Four of these hold a stepper motor together, from the front cap through the stator into the rear cap. 20,000 are needed a year.

All lengths run from the head's seat:
- The seat lies in a 10.5 mm counterbore, 7.5 mm below the mounting face. Nothing may stand above that face.
- Clearance holes of 6.6 mm run to 161.5 mm.
- An M6 thread in cast aluminium runs from 161.5 to 182.5 mm. The cap ends there, and the screw may not stand out of its back.
- The joint is metal to metal and must pass 20 N·m by friction, at about 55 mm from the axis.
- It is tightened from the front only.

Friction sets the clamp. With a coefficient of 0.12, 20 N·m at 55 mm needs 3 kN in all, or 0.8 kN a screw. An M6 of class 8.8 can be tightened to about 9 kN, so the joint has plenty in hand.

The screw is 180 mm long under its head. That reaches 18.5 mm into the aluminium thread and ends 2.5 mm inside the cap's back. Less 1 mm for the tip's chamfer, it fills 17.5 mm of the thread, 2.9 diameters. Its 25 mm of thread starts 6.5 mm ahead of the cap, so it can't run out before the joint is tight.

It is headed from 23MnB4 wire and the thread is rolled. The shank stays at 5.35 mm, the size from which an M6 thread rolls up, so nothing is turned away but the chamfer at its tip. The cylindrical head, 10 mm across and 6 mm high, sits 1.5 mm below the mounting face and takes a 5 mm key from the front.

A square 6 mm tip would catch on the mouth of the rear cap's thread, 161.5 mm down and out of sight, where the bore is only 4.92 mm. So the tip has a 45° chamfer down to 4 mm. The screw can lie 0.3 mm off centre in its 6.6 mm hole: a 4.5 mm end could then still catch by 0.09 mm, while the 4 mm end clears the bore's edge by 0.16 mm.

The part in CadQuery (millimetres):

```python
"""Tie screw. Longer than any stock M6 screw, so it is headed for the series; its shank stays at the wire's size."""

import math

import cadquery as cq

TIE_D = 6
TIE_L = 180
TIE_HEAD, TIE_HEAD_H, TIE_KEY, TIE_SOCKET = 10, 6, 5, 3.3  # the head of ISO 4762 M6
TIE_WIRE, TIE_THREAD = 5.35, 25
TIE_TIP = 4  # chamfered to find the rear cap's thread from 0.3 off centre
LEAD = 0.5  # chamfer round the head's top


def section(corners):
    """Half a section (r, z), to revolve about z."""
    return cq.Workplane("XZ").polyline(corners).close()


TIE_CROWN = [(TIE_WIRE / 2, -0.3), (TIE_WIRE / 2 + 0.3, 0), (TIE_HEAD / 2, 0), (TIE_HEAD / 2, TIE_HEAD_H - LEAD), (TIE_HEAD / 2 - LEAD, TIE_HEAD_H), (0, TIE_HEAD_H)]

socket = cq.Workplane("XY", origin=(0, 0, TIE_HEAD_H)).polygon(6, TIE_KEY / math.cos(math.pi / 6)).extrude(-TIE_SOCKET)

tie = (
    section([(0, -TIE_L), (TIE_TIP / 2, -TIE_L), (TIE_D / 2, (TIE_D - TIE_TIP) / 2 - TIE_L), (TIE_D / 2, TIE_THREAD - TIE_L), (TIE_WIRE / 2, TIE_THREAD - TIE_L), *TIE_CROWN])
    .revolve(360, (0, 0, 0), (0, 1, 0))
    .cut(socket)
)

result = tie
```
